Hold a disposable plastic mixing tube against the steel nose of a dispensing head, and let the operator take it off with a spanner several times a shift.

The datum is the nose's shoulder, on which the tube's rim seals; the nose points down. Its external 7/8-14 thread runs from the shoulder to 12 mm above it. The head's underside is 15 mm above the shoulder. The tube's rim is 19.8 mm in diameter and 7 mm thick below the shoulder. Under the rim the tube is 16.4 mm across and tapers slowly.

Adhesive at 1.2 MPa tries to push the tube off, with 370 N at most if pressure reaches the edge of the rim. Mixed adhesive will drip on the part and be scraped or dissolved off. 600 machines a year, one each.

It is scraped, soaked and gripped with a spanner every day, so I turn it from 28 mm hexagon bar in 303. The flats then need no milling.

The thread reaches 7.5 mm up the nose, about three and a half full turns, and leaves 7.5 mm to the head above. Below, a 16.8 mm bore passes the tube and forms a step under its rim. The step bears on about 80 mm², so 370 N presses the plastic with 4.6 MPa.

A 3 mm relief above the step lets the thread tool run out. Below the hexagon the outside tapers to 21 mm, so the nut hides less of the nozzle and holds fewer drips. The thinnest wall is 1.4 mm, from the foot of the relief square to the taper. Level with that foot the nut has 114 mm² of section and sees about 3 MPa from the pressure.

The model, in FreeCAD:

```python
"""Mixer nut, as it sits on the nose: z points up along the nose's axis, and the nose's shoulder is at z = -37."""

import math

import FreeCAD as App
import Part
from FreeCAD import Vector

BELL_D = 22.225
NOSE_SHOULDER_Z = -37
NUT_AF, NUT_TOP, NUT_HEX_Z, NUT_CONE_Z, NUT_END, NUT_END_D = 28, -29.5, -40, -42, -49, 21
NUT_BORE = 16.8
TUBE_FLANGE_T = 7


def lathe_section(outline):
    """Half a section about z, from corners (diameter, z)."""
    points = [Vector(d / 2, 0, z) for d, z in outline]
    return Part.Face(Part.makePolygon(points + points[:1]))


def revolve(section):
    return section.revolve(Vector(0, 0, 0), Vector(0, 0, 1), 360)


def hexagon(across_flats, z=0):
    radius = across_flats / 2 / math.cos(math.radians(30))
    points = [Vector(radius * math.cos(math.radians(a)), radius * math.sin(math.radians(a)), z) for a in range(0, 360, 60)]
    return Part.Face(Part.makePolygon(points + points[:1]))


def groove(root, outside, z, width):
    return lathe_section([(root, z), (outside, z), (outside, z + width), (root, z + width)])


NUT_STEP_Z, NUT_RELIEF_D, NUT_RELIEF_W = NOSE_SHOULDER_Z - TUBE_FLANGE_T, BELL_D + 0.4, 3
NUT_CORNERS, NUT_ROUND_D = 33, NUT_AF - 0.5
NUT_OUTSIDE = [(NUT_END_D, NUT_END), (NUT_ROUND_D, NUT_CONE_Z), (NUT_ROUND_D, NUT_HEX_Z - 1), (NUT_CORNERS, NUT_HEX_Z + 0.6)]
NUT_CROWN = [(NUT_CORNERS, NUT_TOP - 1.6), (NUT_ROUND_D, NUT_TOP)]

nut = hexagon(NUT_AF, NUT_END).extrude(Vector(0, 0, NUT_TOP - NUT_END))
nut = nut.common(revolve(lathe_section([(NUT_BORE, NUT_END), *NUT_OUTSIDE, *NUT_CROWN, (BELL_D, NUT_TOP), (BELL_D, NUT_STEP_Z), (NUT_BORE, NUT_STEP_Z)])))
nut = nut.cut(revolve(groove(NUT_BORE, NUT_RELIEF_D, NUT_STEP_Z, NUT_RELIEF_W)))

result = nut.removeSplitter()
Part.show(result)
```
